Spare logs are stored under a hot firebox. A 3 mm steel plate roofs each log bay, and this part adds a second barrier above that plate. Measure from the pedestal wall at the plate's inner side, and upward from the plate's top face.

- The plate is 362 mm long. It reaches 156 mm from the wall at the middle and 141 mm at its ends, in a smooth bow.
- Its first 9 mm is taken up by the edge and the bends of its fixing tabs.
- A pedestal flange passes 25 mm above the plate.
- Cover at least the strip from 20 to 95 mm, with air able to move between the layers.
- The pair is handled as one piece and is seen from the side.
- No load but its own weight. 3,000 a year.

Two sheets with moving air between them stop more radiant heat than one thick sheet, so this part only has to hold a thin leaf at a distance. It is 1.5 mm DC01, laser cut with a single bend.

The short leg, 12 mm high, stands on the plate and is welded there, 13 mm from the wall and clear of the tabs' bends. The leaf then reaches outward with no other support. Three sides stay open, so warm air can leave. Above the leaf, 13 mm remains to the flange.

The leaf is 362 mm long, and 108 mm wide at the middle. Its outer edge bows back 15 mm to the ends, like the plate's, so the two edges look parallel from the side. The outer corners are rounded 8 mm.

The part in CadQuery (millimetres):

```python
"""Upper shield. x = 0 is the back of the short leg, 13 mm from the pedestal wall; z = 0 is the plate's top face."""

import cadquery as cq

TRAY_Y = 181
SHIELD_BOW = 15
SHIELD_R = 8
UPPER_SHIELD_T = 1.5
UPPER_SHIELD_W = 108
SHIELD_GAP = 12

BEND_R = 2 * UPPER_SHIELD_T  # outside radius; the inside radius is the sheet's thickness

# An outline from x = 0 to an edge that bows out to the full width at y = 0
outline = (
    cq.Workplane("XY")
    .moveTo(0, -TRAY_Y)
    .lineTo(UPPER_SHIELD_W - SHIELD_BOW, -TRAY_Y)
    .threePointArc((UPPER_SHIELD_W, 0), (UPPER_SHIELD_W - SHIELD_BOW, TRAY_Y))
    .lineTo(0, TRAY_Y)
    .close()
    .extrude(SHIELD_GAP)
    .edges("|Z")
    .edges(">X")
    .fillet(SHIELD_R)
)

# The folded sheet, trimmed to the outline
shield = (
    cq.Workplane("XZ")
    .moveTo(UPPER_SHIELD_W, SHIELD_GAP)
    .lineTo(BEND_R, SHIELD_GAP)
    .tangentArcPoint((0, SHIELD_GAP - BEND_R), relative=False)
    .lineTo(0, 0)
    .lineTo(UPPER_SHIELD_T, 0)
    .lineTo(UPPER_SHIELD_T, SHIELD_GAP - BEND_R)
    .tangentArcPoint((BEND_R, SHIELD_GAP - UPPER_SHIELD_T), relative=False)
    .lineTo(UPPER_SHIELD_W, SHIELD_GAP - UPPER_SHIELD_T)
    .close()
    .extrude(TRAY_Y, both=True)
    .intersect(outline)
)

result = shield
```
